Wanted: the rear end piece of a robot joint's cable tube. It holds the output encoder's magnet ring and runs in the rear bearing, at 30 rpm. Sizes in millimetres, from the face that the ring lies on (z 0), forward to the motor.
- Tube: 14.98 outside, 12 bore, rear end at z -9.5, with a set screw flat at z -6. A 10 bundle passes through.
- Magnet ring: 21 x 33 x 1, bonded on the rear side. Fixed chips start at z -1.5, and the 0.5 gap must come right without a gauge.
- Rear bearing: 15 x 21 x 4, z -16.1 to -12.1. Its inner ring slides on.
- Boards around it: bore 21 at z -3.4 to -2.4, bore 21.5 at z -10 to -8.4.
- In front: a part at motor speed, with a face at z 1.5 and a 36 bore around the ring.
- The ring needs iron behind it. 1,500 pieces a year.

The tube's end is the one fixed reference here, so I let the piece stop on it. A 15 mm bore slides over the tube up to a shoulder at z -9.5, and that single length puts the ring 0.5 mm from the chips.

Behind the shoulder the bore is 12 mm, like the tube's. A 14.98 mm nose runs in the bearing. The sleeve is 20 mm across, which clears the tighter board by 0.5 mm and gives an M2.5 set screw 2.5 mm of thread. The screw sits at z -6, between the two boards, where a key can reach it.

The ring lies on a flange 33 mm across and 1 mm thick, 0.5 mm from the fast part in front, and a 20.96 mm pilot centres it.

Free-cutting steel gives the ring its back iron. Nose and ring seat are turned in one chucking, so the ring runs true to the bearing. The piece is then blackened.

CAD program (FreeCAD, mm):

```python
"""Output ring carrier."""

import FreeCAD as App
import Part
from FreeCAD import Vector

COVER_L = 10.5
Z_MIDDLE = COVER_L
SEAM, LEAD, RIM = 0.2, 0.3, 0.5  # chamfers: seams, lead-ins, outer rims
BOND = 0.04
THIN_BEARING = (15, 21, 4)  # 6702
Z_REAR_BEARING = -1.6
Z_LAND = Z_REAR_BEARING + THIN_BEARING[2]  # front face of the rear bearing
MIDDLE_RECESS = 1.6
Z_BASE = Z_MIDDLE + MIDDLE_RECESS  # the face that carries the boards
OUTPUT_TRACK = (21, 33)
TRACK_T, TRACK_PILOT, READ_GAP, CHIP_SIZE = 1, 0.8, 0.5, (5, 5, 0.9)
Z_TRACK = Z_BASE + CHIP_SIZE[2] + READ_GAP
Z_CARRIER = Z_TRACK + TRACK_T  # the face that the ring lies on, this piece's z 0; the Z_ sizes count from the rear cover's outer face
BORE_D, TUBE_D, Z_TUBE = 12, THIN_BEARING[0] - 0.02, 5
SLEEVE_D, SLEEVE_SET_AT, OUTPUT_CARRIER_T = 20, -6, 1  # the hexagon key goes in between the boards
NOSE_END, SLEEVE_STOP = Z_REAR_BEARING - Z_CARRIER, Z_TUBE - Z_CARRIER
SLEEVE_END = Z_LAND + 0.6 - Z_CARRIER  # clear of the rear bearing
OUTPUT_CARRIER_OUTSIDE = [(TUBE_D, NOSE_END, RIM), (TUBE_D, SLEEVE_END), (17, SLEEVE_END), (17, SLEEVE_END + 1), (SLEEVE_D, SLEEVE_END + 1, LEAD),
                          (SLEEVE_D, -TRACK_PILOT), (OUTPUT_TRACK[0] - BOND, -TRACK_PILOT, SEAM), (OUTPUT_TRACK[0] - BOND, 0), (OUTPUT_TRACK[1], 0),
                          (OUTPUT_TRACK[1], OUTPUT_CARRIER_T, SEAM)]
OUTPUT_CARRIER_INSIDE = [(BORE_D, NOSE_END, LEAD), (BORE_D, SLEEVE_STOP, SEAM), (THIN_BEARING[0], SLEEVE_STOP), (THIN_BEARING[0], OUTPUT_CARRIER_T, LEAD)]


def half_section(outside, inside):
    """The corners of a turned section with their chamfers cut: the outside and the inside as (diameter, z), each from rear to front."""
    ring = [*outside, *inside[::-1]]
    corners = [Vector(d / 2, 0, z) for d, z, *_ in ring]
    cut = []
    for k, (d, z, *chamfer) in enumerate(ring):
        corner = corners[k]
        if chamfer:
            for neighbour in (corners[k - 1], corners[(k + 1) % len(ring)]):
                cut.append(corner + (neighbour - corner).normalize() * chamfer[0])
        else:
            cut.append(corner)
    return cut


def section(outside, inside):
    """The face that a turned piece is revolved from."""
    points = half_section(outside, inside)
    return Part.Face(Part.makePolygon(points + points[:1]))


carrier = section(OUTPUT_CARRIER_OUTSIDE, OUTPUT_CARRIER_INSIDE).revolve(Vector(0, 0, 0), Vector(0, 0, 1), 360)
set_screw = Part.makeCylinder(2.5 / 2, SLEEVE_D / 2 + 1, Vector(0, 0, SLEEVE_SET_AT), Vector(1, 0, 0))
carrier = carrier.cut(set_screw)

result = carrier
Part.show(result)
```
